Each end of a motor coil is wrapped three times round a small terminal and soldered, and the terminal then passes into a circuit board that joins the coils. Measured from the terminal's foot, it is buried in moulded plastic up to 2.3 mm, the 0.51 mm wire has the space up to 4.3 mm, the board with its 1 mm hole lies from 4.3 to 5.3 mm, and nothing may stand above 6.6 mm. It carries 2.4 A steadily and 7.8 A for seconds, must not pull out while the wire is wound, and 1.2 million are needed a year.

At 1.2 million a year the pin has to come straight off wire, without turning. Brass C260 heads well and conducts; 3 µm of tin makes it take solder, over 2.5 µm of nickel, which keeps the brass's zinc from creeping through the tin and spoiling it in storage.

The shank is 0.8 mm, which leaves 0.1 mm all round in the board's hole. Its 0.5 mm2 carries 2.4 A at 4.8 A/mm2, and the short peak at 15.5. A head 1.1 mm across and 0.4 mm thick lies at the foot, under the plastic, and stops the pin from pulling out.

Three turns of wire take 1.53 mm of the 2 mm between plastic and board. The pin is 6 mm long, so 0.7 mm stands out of the board for the solder, still below the 6.6 mm limit. The last 0.3 mm is tapered to find the hole when all pins enter the board at once.

The model, in OpenSCAD:

```openscad
// Coil pin.

$fn = 96;

PIN_D = 0.8;
PIN_HEAD = 1.1;
PIN_L = 6;

// Its head anchors it in the insulator.
module coil_pin_profile() {
    r = PIN_D / 2;
    polygon([
        [0, 0],
        [PIN_HEAD / 2, 0],
        [PIN_HEAD / 2, r],
        [r, r],
        [r, PIN_L - 0.3],
        [r - 0.15, PIN_L],
        [0, PIN_L]
    ]);
}

rotate_extrude() coil_pin_profile();
```
